- Job: the foot of a turning jewelry box. The case above it, 201 x 145 mm, turns on a bought ball turntable.
- Datum: centre of the plinth's top.
- Turntable: 98 mm square with 8 mm corner radii, 8 mm high. Its lower plate is 1 mm thick and has M3 clinch nuts, 1.5 mm high, on its upper side at (±40, ±40). The upper plate has the same nuts on its underside, and the case's screws come 1.3 mm through them.
- Screws: stock M3 x 8, countersunk, put in from below.
- The finished plinth matches the case's outline. A separate cover 0.5 mm thick wraps it, and a 1 mm pad goes underneath.
- Gap between finished plinth and case: 2 mm.
- Load: box and contents, 4.5 kg. The plinth hangs from the turntable when the box is lifted.
- Dry bedroom; 30,000 a year.

The plinth must swallow most of an 8 mm turntable and still hold its screws. I rout it from 12 mm MDF, 200 x 144, which the cover brings to 201 x 145.

The recess is 8 − 2 − 0.5 = 5.5 deep, so the case rides 2 mm clear. It is round, 134 across: the turntable's corners reach 66 mm from the centre, and the nuts of the upper plate, with the ends of the case's screws 1.3 mm below them, can sweep round inside it. That leaves 5 mm of board at front and rear.

Under the recess 6.5 mm remains. An 8 mm screw with its head flush would have to pass 6.5 + 1 + 1.5 = 9 mm and would not fill the nut. So the countersinks go deeper and set the heads 1.5 mm below the face, and the screw then comes 0.5 mm through the nut.

The recess is cut from above and the countersinks from below, so the board is turned over once.

The model, in FreeCAD:

```python
"""Plinth, drawn upside down: the origin is the centre of its top, and z points down."""

import FreeCAD as App
import Part
from FreeCAD import Vector

SKIN = 0.5
BOLT_HOLE = 3.4
BOLT_HEAD = 6.8
PLINTH_SINK = 1.5
CASE_W = 201
CASE_D = 145
PLINTH_T = 12
GAP = 2
CORE_W = CASE_W - 2 * SKIN
CORE_D = CASE_D - 2 * SKIN
SWIVEL_H = 8
SWIVEL_HOLES = [(x, y) for x in (-40, 40) for y in (-40, 40)]
RECESS, RECESS_DEPTH = 134, SWIVEL_H - GAP - SKIN  # round, so that the upper nuts pass

result = Part.makeBox(CORE_W, CORE_D, PLINTH_T, Vector(-CORE_W / 2, -CORE_D / 2, 0))
result = result.cut(Part.makeCylinder(RECESS / 2, RECESS_DEPTH))

sink_r = BOLT_HEAD / 2 + PLINTH_SINK
for x, y in SWIVEL_HOLES:
    hole = Part.makeCylinder(BOLT_HOLE / 2, PLINTH_T, Vector(x, y, 0))
    # a 90 degree countersink is as deep as its radius
    sink = Part.makeCone(0, sink_r, sink_r, Vector(x, y, PLINTH_T - sink_r))
    result = result.cut(hole).cut(sink)

Part.show(result)
```
